Between a 40 mm square fan and the bezel of a plug-in module, a spacer must give the air room to spread and seat a protective screen. Measured from the fan's outlet face, an earthing shield lies at 6.5 mm; the screen in front of it is 37.8 mm square, 0.46 mm thick, and must be clamped hard against the shield. Three 2.9 mm screws and a 3.0 mm light rod pass at the corners of a 32 mm square. Two 1.6 mm bezel pegs reach 2.5 mm in from the shield, at (10.5, 16.9) and (-10.5, -16.9) mm from the axis. The fan has two open channels, related by a half turn, 8.7 to 15.4 mm off centre with floors 17.9 mm from the axis. In the one beside the second peg, four motor leads come within 1.75 mm of the outlet face. A thumb pushes the bezel with 40 N, through two arms rooted about 15 mm from the axis. The slot around is 43 x 42.2 mm. Plastics are V-0; 500,000 a year.

I mould the collar in PC-ABS V0 as an open frame, 40.6 x 40 mm outside with walls of about 1.6 mm. Every feature opens along the axis, so the mould needs no slides.

The screen sits in a recess that is shallower than the screen is thick. It stands 0.15 mm proud, so the long screws press it on the shield before the plastic rim can touch.

Rounded corner blocks carry the screw holes, and two smaller ones the peg holes. The rest stays open for air. Four ribs, 1.1 mm wide, reach inward behind the bezel's arms and carry the thumb's push to the outer wall: 10 N each.

Two spigots, 1.4 mm long, enter the fan's channels with 0.05 mm of play at side and floor. They place the collar before the long screws are driven, and end 0.35 mm short of the leads. One bears a spur 0.8 mm longer, which must go into the channel without leads: with the collar turned by half, it would press on them.

The model, in FreeCAD:

```python
"""Collar. x runs with the air from the fan's inlet face, so the outlet face is at x = 28; y and z are measured from the fan's axis, y along the 40.6 side."""

import math
import FreeCAD as App
import Part
from FreeCAD import Vector

DRAFT = 0.6
NIP = 0.15  # the vent (the protective screen) stands this far proud of its seat, so that the long screws clamp it
FAN = 40
FAN_DEPTH = 28
FAN_PITCH = 32
CORNER = FAN_PITCH / 2
CORNER_R = FAN / 2 - CORNER
CHANNEL_SIDE = 8.7
CHANNEL_FLOOR = 17.9
COLLAR_HEIGHT, COLLAR_DEPTH, COLLAR_PARTING, COLLAR_WALL = 40.6, 6.5, 3, 1.6
BOSS_R, SCREW_CLEAR, RIB, RIB_PITCH = 2.9, 3.4, 1.1, 11
SPIGOT_X, SPIGOT_Y, SPUR_X, SPUR_Y, SPUR = 26.6, 13, 25.8, 10.3, 1  # the collar's spigots in the frame's lead channels
LOCATE_PLAY = 0.05
PEG_D = 1.6
PEG_BOSS = 1.9
PEGS = [(10.5, 16.9), (-10.5, -16.9)]
SHIELD_X = FAN_DEPTH + COLLAR_DEPTH
VENT = 37.8
VENT_T = 0.46
WINDOW_Z = 15.3
CORNERS = [(y, z) for y in (CORNER, -CORNER) for z in (CORNER, -CORNER)]  # the first takes the light pipe
AXIS = Vector(1, 0, 0)


def block(x0, x1, y0, y1, z0, z1):
    """A box by its six faces."""
    return Part.makeBox(x1 - x0, y1 - y0, z1 - z0, Vector(x0, y0, z0))


def edges_along_x(shape):
    """The edges parallel to the fan's axis."""
    return [e for e in shape.Edges if abs(e.tangentAt(e.FirstParameter).x) > 0.999]


def rounded(x, depth, width, height, radius, y=0, z=0):
    """A straight block with rounded corners, from x along the fan's axis."""
    body = block(x, x + depth, y - width / 2, y + width / 2, z - height / 2, z + height / 2)
    return body.makeFillet(radius, edges_along_x(body))


def inlet_wire(shape):
    """The outline of the face nearest the fan's inlet."""
    return min(shape.Faces, key=lambda f: f.CenterOfMass.x).OuterWire


def drafted(profile, depth, taper):
    """A solid from a wire square to the fan's axis, narrowing by the taper over its depth."""
    inset = abs(depth) * math.tan(math.radians(taper))
    end = profile.makeOffset2D(-inset, join=2).Wires[0].translated(Vector(depth, 0, 0))
    return Part.makeLoft([profile, end], True, True)


outline = inlet_wire(
    rounded(FAN_DEPTH + COLLAR_PARTING, COLLAR_DEPTH, COLLAR_HEIGHT, FAN, CORNER_R)
)
collar = drafted(outline, -COLLAR_PARTING, 1).fuse(
    drafted(outline, COLLAR_DEPTH - COLLAR_PARTING - NIP, 1)
)

# the air's way, less the solid round the four corner holes and the pegs
corner_blocks = [
    rounded(FAN_DEPTH, COLLAR_DEPTH, 2 * (CORNER_R + BOSS_R), 2 * (CORNER_R + BOSS_R), BOSS_R, y, z)
    for y in (FAN / 2, -FAN / 2)
    for z in (FAN / 2, -FAN / 2)
]
peg_width, peg_height = [FAN + 2 * PEG_BOSS - 2 * at for at in PEGS[0]]
peg_blocks = [
    rounded(
        FAN_DEPTH, COLLAR_DEPTH, peg_width, peg_height, PEG_BOSS,
        math.copysign(FAN / 2, y), math.copysign(FAN / 2, z),
    )
    for y, z in PEGS
]
# ribs that take the thumb's push behind the grip's roots
ribs = [
    block(FAN_DEPTH, SHIELD_X, y - RIB / 2, y + RIB / 2, z, z + FAN - 2 * WINDOW_Z)
    for y in (RIB_PITCH / 2, -RIB_PITCH / 2)
    for z in (WINDOW_Z, WINDOW_Z - FAN)
]
half_y, half_z = COLLAR_HEIGHT / 2 - COLLAR_WALL, FAN / 2 - COLLAR_WALL
plenum = block(FAN_DEPTH, SHIELD_X, -half_y, half_y, -half_z, half_z)
for solid in corner_blocks + peg_blocks + ribs:
    plenum = plenum.cut(solid)
plenum = plenum.makeFillet(
    COLLAR_WALL / 2,
    [
        e for e in edges_along_x(plenum)
        if max(abs(e.CenterOfMass.y), abs(e.CenterOfMass.z)) > CORNER + 2
    ],
)
collar = collar.cut(drafted(inlet_wire(plenum), COLLAR_DEPTH, DRAFT))

# the vent's seat
collar = collar.cut(
    rounded(SHIELD_X - VENT_T, VENT_T, VENT + 0.3, VENT + 0.3, VENT / 2 - CORNER + 0.15)
)

narrowing = COLLAR_DEPTH * math.tan(math.radians(DRAFT))
for y, z in CORNERS:
    radius = SCREW_CLEAR / 2
    collar = collar.cut(
        Part.makeCone(radius, radius - narrowing, COLLAR_DEPTH, Vector(FAN_DEPTH, y, z), AXIS)
    )
for y, z in PEGS:
    radius = PEG_D / 2 + LOCATE_PLAY
    collar = collar.cut(
        Part.makeCone(radius, radius + narrowing, COLLAR_DEPTH, Vector(SHIELD_X - VENT_T, y, z), -AXIS)
    )

side, floor = CHANNEL_SIDE + LOCATE_PLAY, CHANNEL_FLOOR + LOCATE_PLAY
spigot = block(SPIGOT_X, FAN_DEPTH, side, SPIGOT_Y, floor, FAN / 2 - 0.1)
spur = block(SPUR_X, SPIGOT_X, SPUR_Y - SPUR / 2, SPUR_Y + SPUR / 2, floor, floor + SPUR)
collar = (
    collar
    .fuse(spigot)
    .fuse(spigot.rotated(Vector(0, 0, 0), AXIS, 180))
    .fuse(spur)
    .removeSplitter()
)

result = collar
Part.show(result)
```
